- Holds the motor, cross shaft and lock of a sliding door under a steel shelf. One per robot, 3,000 a year, dry and indoors.
- Datum: x from the centre plane, y from the robot's axis, z from the shelf's underside (down is negative).
- Shelf: M4 nuts at x −20 and 70, y −122 and −56.
- Shaft: along x at y −109.75, z −24, in two flanged bushes of 10 mm outside and 1 mm flange. Its pinions mesh with racks toward −y, and that mesh must be adjustable.
- A gear on the shaft starts at x −101.5, and a pinion at x 122.5. The flanges must fit inside both.
- Motor: axis 40 mm from the shaft toward +y at the same height, on the left. Pilot 12 mm, four M3 on a 22 mm square.
- Lock: on the right, 6 mm bolt along x at y −122.5, z −45.5; two M3 7.5 mm above and below it.
- Load: 25 N at the racks, 0.25 N m at the motor.

All the shaft, motor and lock positions depend on each other, so one bent sheet carries them. I take 1.9 mm DC01, laser-cut, bent into a channel and zinc plated. The loads are small.

The two cheeks' outer faces stand at x −100 and 121. With the 1 mm bush flanges, 0.5 mm is left to the gear and to the pinion, so the shaft is located endways without collars.

The bush seats are reamed after bending, because the bend's scatter would otherwise put them out of line. Shaft and motor share the left cheek, so no bend comes into their 40 mm spacing.

Four slots of 7.5 × 4.5 mm run along y. The M4 screws have about 1.7 mm each way in them, and the whole drive shifts toward the racks until the pinions mesh properly.

The right cheek reaches lower than the left, to carry the lock. It has a 7 mm hole for the 6 mm bolt.

CAD program (FreeCAD, mm):

```python
"""Drive bracket. x and y are as in the brief, but z counts from the floor: the shelf's underside lies at SHELF_Z = 537.96."""

import math
import FreeCAD as App
import Part
from FreeCAD import Vector

DECK_T = 3.04
SHEET_T = 1.9
SHELF_TOP, SHELF_T = 541, DECK_T
RACK_Y, RACK_T = -124, 3  # the rack's face toward the door
MODULE = 1
PINION_TEETH = 20
GEAR_TEETH = 40
RACK_Z = 649
RACK_HALF = 152
GROOVE_Y = RACK_Y + RACK_T / 2
PINION_R = MODULE * PINION_TEETH / 2
SHAFT_Y, SHAFT_Z = RACK_Y + RACK_T + 1.25 * MODULE + PINION_R, RACK_Z - 43 * math.pi * MODULE
MOTOR_Y = SHAFT_Y + MODULE * GEAR_TEETH
MOTOR_SCREWS = [(11 * a, 11 * b) for a in (-1, 1) for b in (-1, 1)]
CHEEK_XS = (-100, 121)
LOCK_Z = RACK_Z - RACK_HALF - 4.5
LOCK_SCREWS = [(0, -7.5), (0, 7.5)]
DRIVE_SCREWS = [(x, y) for x in (-20, 70) for y in (-122, -56)]


def holes(x, points, d):
    """Cylinders through a cheek whose low side is at x; the points are y and z."""
    return [Part.makeCylinder(d / 2, SHEET_T, Vector(x, y, z), Vector(1, 0, 0)) for y, z in points]


def shifted(points, at):
    return [(x + at[0], y + at[1]) for x, y in points]


SHELF_Z = SHELF_TOP - SHELF_T


def folded(left, right, left_z, right_z, top, y, width, t):
    """Bent sheet with two cheeks, from y toward -y; the inner radius is one thickness."""
    points = [
        (left, left_z), (left, top), (right, top), (right, right_z),
        (right - t, right_z), (right - t, top - t), (left + t, top - t), (left + t, left_z),
    ]
    section = Part.makePolygon([Vector(x, y, z) for x, z in points + points[:1]])
    sheet = Part.Face(section).extrude(Vector(0, -width, 0))
    inner = [(left + t, top - t), (right - t, top - t)]
    outer = [(left, top), (right, top)]
    for corners, radius in ((inner, t), (outer, 2 * t)):
        middles = [Vector(x, y - width / 2, z) for x, z in corners]
        edges = [e for e in sheet.Edges if any(e.CenterOfMass.distanceToPoint(m) < 0.01 for m in middles)]
        sheet = sheet.makeFillet(radius, edges)
    return sheet


def slot(x, y, length, width):
    """Slot along y, cut down from the top of the sheet."""
    r = width / 2
    h = length / 2 - r
    a, b = Vector(x + r, y + h, SHELF_Z), Vector(x - r, y + h, SHELF_Z)
    c, d = Vector(x - r, y - h, SHELF_Z), Vector(x + r, y - h, SHELF_Z)
    wire = Part.Wire([
        Part.Arc(a, Vector(x, y + h + r, SHELF_Z), b).toShape(),
        Part.LineSegment(b, c).toShape(),
        Part.Arc(c, Vector(x, y - h - r, SHELF_Z), d).toShape(),
        Part.LineSegment(d, a).toShape(),
    ])
    return Part.Face(wire).extrude(Vector(0, 0, -SHEET_T))


left, right = CHEEK_XS
part = folded(left, right, SHAFT_Z - 22, LOCK_Z - 15, SHELF_Z, -46, 84, SHEET_T)
cuts = []
for x in (left, right - SHEET_T):
    cuts += holes(x, [(SHAFT_Y, SHAFT_Z)], 10)
cuts += holes(left, [(MOTOR_Y, SHAFT_Z)], 12.2)
cuts += holes(left, shifted(MOTOR_SCREWS, (MOTOR_Y, SHAFT_Z)), 3.4)
cuts += holes(right - SHEET_T, [(GROOVE_Y, LOCK_Z)], 7)
cuts += holes(right - SHEET_T, shifted(LOCK_SCREWS, (GROOVE_Y, LOCK_Z)), 3.4)
cuts += [slot(x, y, 7.5, 4.5) for x, y in DRIVE_SCREWS]  # the pinions' mesh is set in these slots

result = part.cut(cuts)
Part.show(result)
```
